The flux of a 1 W valve solenoid needs a steel path from the top of its core, round the outside of the coil, to a plate underneath. That path is your part; it also keeps the coil in place.

Datum: core axis on the plate's top face, z up.

- Plate: 1.6 mm steel with two slots, 1.7 x 4.1 mm, at x ±9.6, y 0. The joint must be permanent.
- Core: a 4.4 mm stud ending at z 20. Below z 16.4 it is 6.4 mm thick.
- Bobbin: 17.2 mm across, 18.3 mm high, with a 6.5 mm bore. Its top edge is bevelled, 0.8 mm in and 0.2 mm down. Its terminal lug, 8 mm wide and from z 17.3 to 20.1, starts at y 4.8 and needs a stop against turning.
- Armature: 21 mm² of steel section, which the path should not fall below.
- Cover: leaves 24 mm across x and 20.5 mm in height. Its screw bosses start at y -4.7.

Air pressure does not reach this part. Indoors, -10 to 50 °C, 20,000 a year.

The coil needs steel on both sides and over the top, and a bent strip gives this in one piece. DC01 is soft enough to bend, draw and stake, and carries flux well. It is formed in a progressive die and zinc-plated.

The strip is 1.6 mm thick and 9 mm wide, which fits between the cover's bosses and the bobbin's lug. Its two legs together have 2 × 9 × 1.6 = 29 mm², above the armature's 21 mm². The straight edge stands 0.3 mm from the lug and stops the bobbin from turning.

Inside, the frame is 17.6 mm wide and 18.5 mm high. That leaves the bobbin 0.2 mm a side and 0.2 mm under the top. Its bevelled edge meets the frame's 0.8 mm inside radius after 0.13 mm of lift; that is its end play, so staking does not squeeze it.

At the top a collar is drawn 1.6 mm down round the 4.5 mm hole. It roughly doubles the area through which flux enters the stud.

Each leg ends in shoulders and a 4 mm tab. The shoulders stand on the plate, and the tab is spread to 5.4 mm beneath it.

The part in OpenSCAD (millimetres):

```openscad
// Coil frame.

$fn = 96;
eps = 0.01;

IRON_T = 1.6;
FRAME_W = 9;
FRAME_H = 18.5;
FRAME_GAP = 17.6;
FRAME_R = 0.8;
FRAME_COLLAR = 1.6;
TAB_W = 4;
STAKE_W = 5.4;
STAKE_H = 0.8;
STUD_HOLE = 4.5;
staked = true;

// a rectangle standing on y = -below, with its two top corners rounded
module arch(w, h, r, below = 0) {
    hull() {
        translate([-w / 2, -below])
            square([w, h - r + below]);
        for (x = [-1, 1])
            translate([x * (w / 2 - r), h - r])
                circle(r);
    }
}

module section() {
    difference() {
        arch(FRAME_GAP + 2 * IRON_T, FRAME_H + IRON_T, FRAME_R + IRON_T);
        arch(FRAME_GAP, FRAME_H, FRAME_R, below = eps);
    }
}

module tab() {
    width = staked ? STAKE_W : TAB_W;
    stake_h = STAKE_H * STAKE_W / width;
    translate([-IRON_T / 2, -TAB_W / 2, -IRON_T - eps])
        cube([IRON_T, TAB_W, 2 * IRON_T + eps]);
    translate([-IRON_T / 2, -width / 2, -IRON_T - stake_h])
        cube([IRON_T, width, stake_h]);
}

module frame() {
    difference() {
        union() {
            rotate([90, 0, 0])
                linear_extrude(FRAME_W, center = true)
                    section();
            // an extruded collar leads the flux into the core
            translate([0, 0, FRAME_H - FRAME_COLLAR])
                cylinder(d = STUD_HOLE + IRON_T, h = FRAME_COLLAR + eps);
        }
        cylinder(d = STUD_HOLE, h = FRAME_H + IRON_T + eps);
    }
    // the tabs pass through the flux plate and are spread under it
    for (x = [-1, 1])
        translate([x * (FRAME_GAP + IRON_T) / 2, 0, 0])
            tab();
}

frame();
```
